Between some modules of a snake robot sits a bay with a cell holder. This part encloses the holder and carries the chain's load past it. Datum: axis of the hinge behind the bay; x toward that hinge, y along it, z up; mm.

- Hinge frame: end face at x = -37, 52 square, centred on z = -7. Its sides at y = ±26 have M3 holes at x = -30, z = 12.5 and -19.
- Cell holder: 48 wide, 52 high, 13 thick, in front of that face. It slides out upward. Its open side faces away from the hinge, and the cells must stay in.
- Four spacers with M3 threads end at x = -52.4, on a 30 square centred on z = -7.
- A spring strip, 8 wide and 0.5 thick, lies on the same face. An M3 screw holds it at the centre, and its foot turns under the holder with a 1 inside radius.
- Load: 0.40 N m bending; 17 N pull.
- 40 a year.

The load has to go round the holder, so the part is a U that straddles the hinge frame. It is 2 mm aluminium 5052, laser cut with two bends, which 40 a year can bear without tooling.

The back is a plain plate, because it closes the holder's open side and keeps the cells in. It leaves 0.4 mm for the holder to slide. Screw heads would block that path, so the five holes are countersunk to 6.6 mm after bending, which puts the heads 0.15 mm below the face.

The flanges stand 0.25 mm off the hinge frame on each side, so the bracket slips on over paint. Each ends in two ears, 31.5 mm apart. Bending of 0.40 N m puts 400 / 31.5 / 2 = 6 N on each ear, so the flanges are cut out as trusses.

A notch 8.4 mm wide in the lower edge lets the strip's foot through and stops the strip from turning on its single screw.

The part in CadQuery (millimetres):

```python
"""Battery bracket. A U round the cell holder that straddles the next head; drawn about that head's axis."""

import cadquery as cq

SHEET = 2
BEND_R = 2                       # inside radius of all bends
BEND = SHEET + BEND_R            # a bend's reach from the outer face
SIDE = 52                        # end plates are square
HALF = SIDE / 2
MID = -7                         # middle of the end plates: the axis lies high
TOP, BOTTOM = MID + HALF, MID - HALF
HEAD_L = 37
CORNER_R = 1
M3_CLEAR = 3.4
COUPLING = 30                    # square of M3 holes: modules join in line or turned 90 degrees
WEB = 2.1                        # flat between a window and a bend
EAR_IN = 7                       # corner holes, from the end face: a nut seats clear of the bend
EAR_Z = (12.5, -19)
HOLDER_T = 13
HOLDER_PLAY = 0.4                # it slides between bracket and head
FLANGE_PLAY = 0.25               # each side, between the bracket's flanges and the head
FLANGE_Y = HALF + FLANGE_PLAY
BRACKET_X = -HEAD_L - HOLDER_PLAY - HOLDER_T - SHEET  # the bracket's back, from the next axis
FLANGE_X, EAR_R, TRUSS_X, TRUSS_Z = -33, 3.5, (BRACKET_X + BEND + WEB, -37), 21
SINK_D = 6.6
CLIP_T, CLIP_W, CLIP_R, CLIP_PLAY = 0.5, 8, 1, 0.2
COUPLING_HOLES = [(u * COUPLING / 2, v * COUPLING / 2) for v in (1, -1) for u in (1, -1)]


def block(x, y, radius):
    """A block from x to the axis, y to each side, with its upright back edges rounded."""
    return (
        cq.Workplane(origin=(x, 0, BOTTOM))
        .box(-x, 2 * y, SIDE, centered=(False, True, False))
        .edges("|Z and <X")
        .fillet(radius)
    )


def prism(*corners):
    """A prism through both flanges; the corners are x and z."""
    return cq.Workplane("XZ").polyline(corners).close().extrude(SIDE, both=True)


def window(*corners):
    """A cut-out with rounded corners."""
    return prism(*corners).edges("|Y").fillet(CORNER_R)


back, front = TRUSS_X
ear_x = EAR_IN - HEAD_L

# Side view of the bracket, with two ears for the head's corner holes
outline = (
    prism(
        (BRACKET_X - 1, TOP), (BRACKET_X - 1, BOTTOM), (FLANGE_X - 2, BOTTOM),
        (ear_x + EAR_R, EAR_Z[1] - 2), (ear_x + EAR_R, EAR_Z[1] + 2), (FLANGE_X, EAR_Z[1] + 6),
        (FLANGE_X, EAR_Z[0] - 6), (ear_x + EAR_R, EAR_Z[0] - 2), (ear_x + EAR_R, EAR_Z[0] + 2), (FLANGE_X, TOP),
    )
    .edges("|Y")
    .filter(lambda e: e.Center().x > back)
    .fillet(SHEET)
)

bracket = (
    block(BRACKET_X, FLANGE_Y + SHEET, BEND)
    .cut(block(BRACKET_X + SHEET, FLANGE_Y, BEND_R))
    .intersect(outline)
)

# The flanges are trusses
bracket = bracket.cut(window((back, MID + 15), (back, MID - 15), (front - 2, MID)))
for way in (-1, 1):
    bracket = bracket.cut(
        window((back + 1, MID + way * TRUSS_Z), (front, MID + way * 4), (front, MID + way * TRUSS_Z))
    )

# The clip's ledge passes through the notch, which keeps it from turning
notch = cq.Workplane(origin=(BRACKET_X, 0, BOTTOM)).box(
    2 * SHEET, CLIP_W + 2 * CLIP_PLAY, 2 * (CLIP_T + CLIP_R + CLIP_PLAY)
)
bracket = bracket.cut(notch)

bracket = (
    bracket.copyWorkplane(cq.Workplane("YZ", origin=(BRACKET_X + SHEET, 0, MID)))
    .pushPoints(COUPLING_HOLES + [(0, 0)])
    .cskHole(M3_CLEAR, SINK_D, 90)
)
bracket = (
    bracket.copyWorkplane(cq.Workplane("XZ", origin=(0, -FLANGE_Y - SHEET, 0)))
    .pushPoints([(ear_x, z) for z in EAR_Z])
    .hole(M3_CLEAR)
)

result = bracket
```
